- A warp tying machine travels forward along its frame, and the ends it has tied must slide past its left side. This guard gives them a smooth surface.
- Datum: centre of the front screw, on the face of its post. The second post is 50 mm behind it. Each post is 10 mm across, with an M3 thread.
- The two thread sheets lie 27 and 51 mm above the screws.
- The housing wall stands 9 to 10 mm inside the post faces. From about 76 mm behind the datum it steps outward. In front of a line 20 mm behind the datum it is cut away: its top slopes from 39 mm above the screws down to 4 mm below them at the guard's front end.
- A flat upper guard hangs 22 mm outside the post faces, down to 25 mm above the screws. The ends pass between the two guards.
- Load: light yarn drag only.
- Surroundings: lint, and oil every day.
- 300 a year.

Yarn catches on edges, so both long edges of this guard turn in toward the housing. Along its rear 52 mm the upper one ends about 2.8 mm from the wall. Farther forward the wall is cut away at that height, and the edge stands free.

The machine travels forward, so the tied ends meet the short front edge first. A square laser cut there can catch them. The corners of the front edge and of the upper edge are therefore rounded to 0.5 mm radius and polished, on the flat blank before it is bent. Where the two edges meet, the blank is cut to a 3 mm radius, so that no point is left to catch yarn.

It is laser cut from 1.2 mm stainless sheet and bent, which needs no tool of its own and leaves no paint for the yarn to rub off. It is 110 mm long and reaches from 15 mm below the screws to 59 mm above them, so it covers the height of both sheets.

A straight band about 12 mm high lies on the 10 mm posts. Above it the sheet swells to a crest 8.3 mm outside the post faces. That is 5 mm farther out than the 2 mm screw heads, so ends riding over the crest stay off them. Nearly 14 mm remains to the upper guard. The crest and the stretch above it have wide bends, of 14 and 30 mm radius.

CAD program (FreeCAD, mm):

```python
"""Lower guard. The brief's datum lies at (-87, 20, 43); -X points away from the housing, +Y to the rear and +Z up."""

import FreeCAD as App
import Part
from FreeCAD import Vector
from math import atan2, cos, degrees, radians, sin, tan

LOWER_GUARD_SCREWS = [(20, 43), (70, 43)]
LOWER_GUARD_X, GUARD_T = -87, 1.2
EDGE_R, CORNER_R = 0.5, 3  # of the polished front and upper edges, and of the corner where they meet


def polar(r, angle, about=(0, 0)):
    return about[0] + r * cos(radians(angle)), about[1] + r * sin(radians(angle))


def heading(a, b):
    return degrees(atan2(b[1] - a[1], b[0] - a[0]))


def outline(*corners):
    """A closed face in the XZ plane through corners (x, z) or (x, z, radius)."""
    turns = []
    for before, here, after in zip(corners[-1:] + corners[:-1], corners, corners[1:] + corners[:1]):
        p = Vector(here[0], 0, here[1])
        if len(here) < 3 or here[2] <= 0:
            turns.append([p])
            continue
        a = (Vector(before[0], 0, before[1]) - p).normalize()
        b = (Vector(after[0], 0, after[1]) - p).normalize()
        half = a.getAngle(b) / 2
        leg = here[2] / tan(half)
        middle = (a + b).normalize() * (here[2] * (1 / sin(half) - 1))
        turns.append([p + a * leg, p + middle, p + b * leg])
    edges = []
    for turn, following in zip(turns, turns[1:] + turns[:1]):
        if len(turn) == 3:
            edges.append(Part.Arc(*turn).toShape())
        if (turn[-1] - following[0]).Length > 1e-6:
            edges.append(Part.LineSegment(turn[-1], following[0]).toShape())
    return Part.Face(Part.Wire(edges))


def band(t, *path):
    """The edge of bent sheet, t thick, about its middle line; a corner's third figure is its radius on that line."""
    ways = [heading(a, b) for a, b in zip(path, path[1:])]
    sides = {1: [], -1: []}
    for point, come, go in zip(path, ways[:1] + ways, ways + ways[-1:]):
        bend = (go - come + 180) % 360 - 180
        for side, corners in sides.items():
            place = polar(side * t / 2 / cos(radians(bend / 2)), come + bend / 2 + 90, point)
            corners.append((*place, point[2] - side * t / 2 * (1 if bend > 0 else -1)) if len(point) > 2 else place)
    return outline(*sides[1], *reversed(sides[-1]))


x = LOWER_GUARD_X - GUARD_T / 2
profile = band(GUARD_T, (-80.5, 28), (x, 34, 4), (x, 50, 8), (-95, 66, 14), (-93, 84, 30), (-81, 102))
profile.translate(Vector(0, -18, 0))
guard = profile.extrude(Vector(0, 92 + 18, 0))

# The upper front corner first; the small radius then runs along the upper edge, round this corner and down the front edge
upper = 102 - GUARD_T
guard = guard.makeFillet(CORNER_R, [e for e in guard.Edges if e.BoundBox.ZMin > upper and e.BoundBox.YMax < 0])
guard = guard.makeFillet(EDGE_R, [e for e in guard.Edges if e.BoundBox.ZMin > upper and e.BoundBox.YLength > 50])

holes = [Part.makeCylinder(3.4 / 2, 600, Vector(-300, y, z), Vector(1, 0, 0)) for y, z in LOWER_GUARD_SCREWS]
result = guard.cut(holes)
Part.show(result)
```
